On the cabinet side of a fan, hands must be kept from the impeller while air leaves freely. A 12 mm test finger must not get through, also with 50 N pushing 90 mm from the axis.

Measured from the housing's rear face, with the fan axis as centre:
- Four posts at (±105, ±105) mm stand 7.5 mm out, 8.9 mm across at the root, 8.5 mm at the end, plus powder coat. Each has an M4 thread.
- A round terminal housing, 100 mm across, fills the middle. Its cover and cable must stay accessible.
- The duct is 276 mm across at the face and narrows to 248 mm at 18.2 mm inside it.
- Four struts cross the duct 18.2 mm inside the face, at 45°.
- The whole must pass a 292 mm square hole.

Volume: 10,000 a year. Warm air, up to about 60 °C.

A welded wire guard would need its own fixing eyes; a moulding in PC-ABS V0 includes them. It parts at its seating face, and everything draws along the axis.

Nine rings at 9.7 mm pitch, 2 mm wide, leave gaps of 7.7 to 7.9 mm. That is well under 12 mm, so the rings can spread a little under load. Twelve spokes, 4 mm wide and 6 mm deep, join them to a 3 mm plate 283 mm square.

The middle stays open for the cover and cable. Round it, a sleeve reaches 17.8 mm into the duct. Under a push it meets the struts after 0.4 mm, so the spokes are then held at both ends. The 50 N case still needs a test.

Sockets 10 mm across fit over the posts, with 4.8 mm screw holes. The posts lie 297 mm apart on the diagonal, where moulding shrinkage varies most, and this room absorbs it.

The part in FreeCAD (millimetres):

```python
"""Finger guard."""

import FreeCAD as App
import Part
from FreeCAD import Vector
from math import radians, sqrt, tan

wall = 2
draft = 1
outlet_flange_t = 4.2
outlet_corner = 5
flare_r = 14
throat_z = outlet_flange_t + flare_r
cup_r = 50
fix_pitch = 210
post_h = 7.5
guard, guard_t = 283, 3
socket_d, socket_hole = 10, 4.8  # room round the coated posts and M4 screws (ISO 273 coarse) for the guard's shrinkage
rings, ring_pitch, ring_w, spokes, spoke_w, grid_h = 9, 9.7, 2, 12, 4, 6
Z = Vector(0, 0, 1)


def slope(angle):
    return tan(radians(angle))


def corners(pitch):
    return [Vector(sx * pitch / 2, sy * pitch / 2, 0) for sx in (-1, 1) for sy in (-1, 1)]


def polygon(points, z):
    """A closed outline at height z."""
    return Part.makePolygon([Vector(x, y, z) for x, y in points + points[:1]])


def plate(size, clip, z0, z1):
    """A square with clipped corners, drafted from z0 toward z1."""
    def outline(inset, z):
        a = size / 2 - inset
        b = a - clip + inset * (2 - sqrt(2))
        return polygon([(a, -b), (a, b), (b, a), (-b, a), (-a, b), (-a, -b), (-b, -a), (b, -a)], z)

    return Part.makeLoft([outline(0, z0), outline(abs(z1 - z0) * slope(draft), z1)], True, True)


def peg(d, z0, z1, taper=2):
    """A round boss or core, d across at z0 and drafted toward z1."""
    h = abs(z1 - z0)
    return Part.makeCone(d / 2, d / 2 - h * slope(taper), h, Vector(0, 0, z0), Vector(0, 0, z1 - z0))


def ring(r, z0, z1):
    """A ring of mean radius r, ring_w wide at z0 and drafted toward z1."""
    outer = peg(2 * r + ring_w, z0, z1, draft)
    inner = peg(2 * r - ring_w, z0, z1, -draft)
    # The seams lie inside the spokes
    return outer.cut(inner).rotated(Vector(), Z, 45)


def spoke(r0, r1):
    """A spoke along x from r0 to r1, drafted downward."""
    def outline(inset, z):
        x0, x1, y = r0 + inset, r1 - inset, spoke_w / 2 - inset
        return polygon([(x0, -y), (x1, -y), (x1, y), (x0, y)], z)

    return Part.makeLoft([outline(0, 0), outline(grid_h * slope(draft), -grid_h)], True, True)


hub = cup_r + 2
rim = hub + (rings - 1) * ring_pitch
p = plate(guard, outlet_corner, 0, -guard_t)
p = p.cut(Part.makeCylinder(rim, guard_t, Vector(0, 0, -guard_t)))

# Rings, and a sleeve round the terminal cover that meets the struts when the guard is pushed
grid = [ring(hub + k * ring_pitch, 0, -grid_h) for k in range(rings)]
grid.append(ring(hub, 0, throat_z - 0.4))
p = p.multiFuse(grid).removeSplitter()

bar = spoke(hub, rim)
p = p.multiFuse([bar.rotated(Vector(), Z, 45 + k * 360 / spokes) for k in range(spokes)]).removeSplitter()

# Sockets over the housing's posts
boss = peg(socket_d + 2 * wall, -guard_t, -post_h - wall)
socket = peg(socket_d, 0, -post_h, 1.5)
hole = Part.makeCylinder(socket_hole / 2, post_h + wall, Vector(0, 0, -post_h - wall))
p = p.multiFuse([boss.translated(c) for c in corners(fix_pitch)])
for c in corners(fix_pitch):
    p = p.cut(socket.translated(c)).cut(hole.translated(c))

result = p.removeSplitter()
Part.show(result)
```
